A robot's upper arm swings between two upright cheeks, each with a drive unit on its outside. Both sides use the same part; four a year.

From the shoulder's axis, down is minus:

- Drive unit: 88 mm across, with a nose 58 mm across and 6 mm high. Eight M4 threads lie on a 74 mm circle from 22.5°, and a 3 mm dowel at -37.
- The arm's hub, 76 mm across, turns 7 mm from the face on which the unit is mounted.
- From 48 mm beyond the axis the arm is round, 70 mm across, and so wider than the 36 mm between the cheeks. It swings 90° each way from upright.
- Turret below: its floor is at -94. Its upright faces have M5 threads at ±40.5 across, -70 and -86, and 4 mm dowels at ±40.5, -78.
- A cable sleeve, 8 mm, passes at -65 on the centre line.
- Cables added later need a way over the floor, 38 mm wide and 15 mm high.
- The drive's peak is 39 N m about the axis.

With 7 mm between the unit and the turning hub, the cheek can only be a plate: 6 mm of 6061, flush with the unit's nose, which leaves the hub 1 mm. The unit's M4 screws go in from the hub's side, so they are countersunk.

The outline is a circle of 44 mm radius, as large as the unit, that widens to a foot 100 mm across. With the arm level, its round part passes the plate's side only 1 mm away, so the sides can't grow. The foot holds two M5 screws and a dowel at each side. The dowels, 81 mm apart, take the torque: 39 / 0.081 = 480 N each, or 30 MPa on the 4 mm that each pin reaches into the plate.

The dowels also set the plate's height, so the foot ends at -93.5, half a millimetre above the turret's floor. If it reached to the floor and were milled a few hundredths too long, they wouldn't go in.

One dowel hole is round, 4.03 mm on pins of up to 4.012 mm. With two of these, the spacings in plate and turret could differ by only 0.018 mm. So the other is a slot, 4.05 mm wide and 0.8 mm longer than that, pointing at the first, which allows 0.4 mm either way. It still takes the torque, which loads the pins up and down, and the plate still fits both sides, as it is turned round and not mirrored.

An arch in the foot, 44 mm wide and reaching 20 mm above the floor, leaves room for later cables. Everything but the slot is symmetrical about the centre line.

It is milled rather than laser-cut, as the 58 mm bore, the dowel holes and the countersinks must agree; one set-up on a carrier cuts them all.

The model, in build123d:

```python
"""Shoulder cheek."""

import math
from collections import namedtuple
from build123d import *

Holes = namedtuple("Holes", "places d depth kind through sink step pitch")
CLEAR = {2: 2.4, 2.5: 2.7, 3: 3.4, 4: 4.5, 5: 5.5, 6: 6.6, 8: 8.4}
SINK = 2.24  # head of an ISO 10642 screw, in diameters


def drilled(places, d, depth, through=True):
    return Holes(places, d, depth, "drill", through, 0, None, 0)


def cleared(places, m, depth, sunk=False, step=None):
    return Holes(places, CLEAR[m], depth, "drill", True, SINK * m * sunk, step, 0)


def reamed(places, d, depth, through=True):
    return Holes(places, d, depth, "ream", through, 0, None, 0)


def slotted(places, width, depth):
    """Short slots through the work, each along its place's x."""
    return Holes(places, width, depth, "slot", True, 0, None, 0)


def spaced(count, first=0):
    return [first + 360 * k / count for k in range(count)]


def polar(r, angle):
    return r * math.cos(math.radians(angle)), r * math.sin(math.radians(angle))


def circle_of(r, angles, z=0):
    return [Rot(0, 0, a) * Pos(r, 0, z) for a in angles]


DOWEL = 4
CLOCK_PIN = 3
DOWEL_PLAY = 0.03
DOWEL_SLOT = DOWEL + 0.05  # the second pin stands in a slot that points at the first
DOWEL_SLIDE = 0.8
SHOULDER_Z = 743
PLATE_Z = 232
PLATE_T = 6
DECK_T = 3
SPACER_H = 20
POST_L = 102
LOWER_Z = PLATE_Z + PLATE_T + SPACER_H + PLATE_T  # top faces of the decks
MIDDLE_Z = LOWER_Z + POST_L + DECK_T
UPPER_Z = MIDDLE_Z + POST_L + DECK_T
TOP_Z = UPPER_Z + POST_L + PLATE_T
PEDESTAL_H = 60
UNIT_R = 44
NOSE_R = 29
MOUNT_T = 6
UNIT_BOLT_R = 37
EIGHTHS = spaced(8, 22.5)
CASE_PIN = Pos(0, -UNIT_BOLT_R)


def case_pin_hole(mount):
    return reamed([mount * CASE_PIN], CLOCK_PIN + DOWEL_PLAY, MOUNT_T)


TURRET_Z = TOP_Z + PEDESTAL_H + 1
TURRET_T = 6
TURRET_H = 38
CHEEK_W = 50
CHEEK_DROP = SHOULDER_Z - TURRET_Z - TURRET_T
CHEEK_FOOT = 0.5 - CHEEK_DROP  # clear of the turret's floor, as the dowels set the height
CHEEK_BOLTS, CHEEK_DOWELS = [[(x, z) for x in (-40.5, 40.5) for z in rows] for rows in ((8, 24), (16,))]  # z above the turret's disc
CHEEK_ARCH, CHEEK_EYE = (44, 20), 29
CHEEK_HOLES = [cleared(circle_of(UNIT_BOLT_R, EIGHTHS, MOUNT_T), 4, MOUNT_T, sunk=True), cleared([Pos(x, z - CHEEK_DROP, MOUNT_T) for x, z in CHEEK_BOLTS], 5, MOUNT_T),
               drilled([Pos(0, CHEEK_EYE - CHEEK_DROP, MOUNT_T)], 8, MOUNT_T), reamed([Pos(x, z - CHEEK_DROP, MOUNT_T) for x, z in CHEEK_DOWELS[:1]], DOWEL + DOWEL_PLAY, MOUNT_T),
               slotted([Pos(x, z - CHEEK_DROP, MOUNT_T) for x, z in CHEEK_DOWELS[1:]], DOWEL_SLOT, MOUNT_T), case_pin_hole(Pos(0, 0, MOUNT_T))]


def drill(*callouts):
    for h in callouts:
        r, end = h.d / 2, -h.depth - 0.05 * h.through
        if h.kind == "slot":
            with BuildSketch(*[Plane(p) for p in h.places]) as slots:
                SlotCenterToCenter(DOWEL_SLIDE, h.d)
            extrude(slots.sketch, end, mode=Mode.SUBTRACT)
            continue
        mouth = [(h.sink / 2, 0.05), (h.sink / 2, 0), (r, r - h.sink / 2)] if h.sink else [(r, 0.05)]
        if h.step:
            mouth = [(h.step[0] / 2, 0.05), (h.step[0] / 2, -h.step[1]), (r, -h.step[1])]
        floor = [(r, end), (0, end)]
        if h.kind == "tap" and not h.through:
            floor = [(r, end), (r - h.pitch / 2, end), (r - h.pitch / 2, end - 2 * h.pitch), (0, end - 2 * h.pitch)]
        cutter = Solid.revolve(Face(Wire.make_polygon([(x, 0, z) for x, z in [(0, 0.05), *mouth, *floor]])), 360, Axis.Z)
        with Locations(*h.places):
            add(cutter, mode=Mode.SUBTRACT)


with BuildPart() as cheek:
    with BuildSketch():
        Circle(UNIT_R)
        Polygon((-CHEEK_W, CHEEK_FOOT), (CHEEK_W, CHEEK_FOOT), (CHEEK_W, TURRET_H - TURRET_T - CHEEK_DROP), polar(UNIT_R, 5), polar(UNIT_R, 175), (-CHEEK_W, TURRET_H - TURRET_T - CHEEK_DROP), align=None)
        Circle(NOSE_R, mode=Mode.SUBTRACT)
        with Locations((0, -CHEEK_DROP)):  # cable way
            RectangleRounded(CHEEK_ARCH[0], 2 * CHEEK_ARCH[1], 12, mode=Mode.SUBTRACT)
    extrude(amount=MOUNT_T)
    chamfer([e for e in cheek.edges().filter_by(GeomType.CIRCLE) if abs(e.radius - NOSE_R) < 0.01], 0.5)
    drill(*CHEEK_HOLES)

result = cheek.part
```
